This frame holds a lit badge's lens at the waist of a toy robot that gets punched and dropped from 900 mm. Taking the badge's centre on the flat wall behind it as datum, two 2.3 mm thread-forming screws come forward through the wall at 17.3 mm to each side and 2.2 mm down, with 6.5 mm of thread to spare; the lens, seen from the front an octagon of 26.4 x 23.8 mm with a flange of 29 x 26.4 mm, leans back 14 degrees and needs its flange stopped 9.7 mm ahead. Its two legs press a lamp board against the wall, 28 mm wide and 1.2 mm thick, which reaches from 3.8 mm below the centre to 14.7 mm above. The frame drops into a notch 40.6 mm wide, closed 18.1 mm below the centre and narrowing to 33.8 mm between 7.2 and 11.2 mm ahead, while motors need the space up to 6 mm ahead of the wall from 9.8 mm below the centre downward; the yearly need is 200,000.

The frame must clamp the lens, fill its notch and take knocks, so it is a hollow octagonal cap moulded in tough ABS with walls of about 1.5 mm. Its foot is 40.4 mm wide, which leaves 0.1 mm a side in the notch, and its front bevel follows the notch's taper.

The window, also seen from the front, is 26.6 x 24 mm. The wall round it overlaps the lens flange by 1.2 mm and stops it at 9.7 mm. The face stands 0.9 mm proud of the lens, with a bevelled edge, so a flat blow meets the frame first.

Two bosses inside take the screws in 1.8 mm pilot holes, 7.2 mm deep, and no screw shows from the front. The lower rear edge is cut forward by 6 mm to clear the motors. Everything draws along one line: the two mould plates meet in the window, and no slide is needed.

The model, in CadQuery:

```python
"""Belt bezel: X across, Y up, Z forward; the badge's centre on the wall behind it is at (0, 60.8, 13.5)."""

import math
import cadquery as cq

WALL = 1.5
LEAST_DRAFT = 0.6
LONG_SCREW = 8
PILOT_D = 1.8
BOSS_D = 4.8
FAR = 200  # reach of trimming bodies
BADGE_Z, BADGE_LEAN, BADGE_BACK, BADGE_FACE = 60.8, 14, 13.5, 24.7
BADGE_FOOT, BADGE_RIM, BADGE_WINDOW = (20.2, 18, 10.7, 7.8), (16.6, 15.4, 9.8, 8.5), (13.3, 12, 8.1, 6.4)  # half sizes, half flats
BADGE_BEVEL = 4
BADGE_SINK = 0.9
BADGE_RELIEF = [(56, BADGE_BACK), (51, 19.5), (30, 19.5)]  # clears the motors
BADGE_SCREW = (17.3, 58.6)


def tan(degrees):
    return math.tan(math.radians(degrees))


def both(half):
    """A whole outline from its right half."""
    return [*half, *((-x, y) for x, y in reversed(half))]


def ring(points, z=0):
    return cq.Wire.makePolygon([(x, y, z) for x, y in points], close=True)


def post(at, d, z0, z1, draft):
    """A round post or core pin, d across at z0."""
    length = z1 - z0
    return cq.Solid.makeCone(d / 2, d / 2 - length * tan(draft), length, cq.Vector(*at, z0), cq.Vector(0, 0, 1))


def across(points, half=FAR):
    """An outline in Y and Z, drawn along X."""
    return cq.Workplane("YZ").polyline(points).close().extrude(half, both=True)


def screw_boss(body, at, tip, root, floor, within):
    """A boss for a thread-forming screw, its pilot hole cored down to floor."""
    boss = cq.Workplane(obj=post(at, BOSS_D, tip, root, -LEAST_DRAFT)).intersect(within)
    return body.union(boss).cut(cq.Workplane(obj=post(at, PILOT_D, tip, floor, LEAST_DRAFT)))


def octagon(size, grow=0):
    x, y, flat_x, flat_y = size
    x, y, flat_x, flat_y = x + grow, y + grow, flat_x + 0.4 * grow, flat_y + 0.4 * grow
    return both([(flat_x, BADGE_Z - y), (x, BADGE_Z - flat_y), (x, BADGE_Z + flat_y), (flat_x, BADGE_Z + y)])


def leaning(points, z, lean=BADGE_LEAN):
    """An outline on a plane parallel to the badge's face."""
    return cq.Wire.makePolygon([(x, y, z - (y - BADGE_Z) * tan(lean)) for x, y in points], close=True)


def loft(*outlines):
    return cq.Workplane(obj=cq.Solid.makeLoft(list(outlines), True))


def bezel_body(wall=0):
    return loft(
        ring(octagon(BADGE_FOOT, -wall), BADGE_BACK),
        leaning(octagon(BADGE_FOOT, -wall - 0.25), BADGE_FACE - BADGE_BEVEL - wall / 3),
        leaning(octagon(BADGE_RIM, -0.8 * wall), BADGE_FACE - wall),
    )


def behind_bezel():
    return across([(FAR, BADGE_BACK), *BADGE_RELIEF, (BADGE_RELIEF[-1][0], -FAR), (FAR, -FAR)])


window = loft(
    leaning(octagon(BADGE_WINDOW), BADGE_FACE - 2 * WALL),
    leaning(octagon(BADGE_WINDOW), BADGE_FACE - BADGE_SINK),
    leaning(octagon(BADGE_WINDOW, 2 * BADGE_SINK), BADGE_FACE + BADGE_SINK),
)

bezel = bezel_body().cut(bezel_body(WALL)).cut(behind_bezel()).cut(window)
for side in (1, -1):
    bezel = screw_boss(
        bezel,
        (side * BADGE_SCREW[0], BADGE_SCREW[1]),
        BADGE_BACK,
        BADGE_FACE,
        BADGE_BACK + LONG_SCREW - 0.8,
        within=bezel_body(WALL / 2),
    )

result = bezel
```
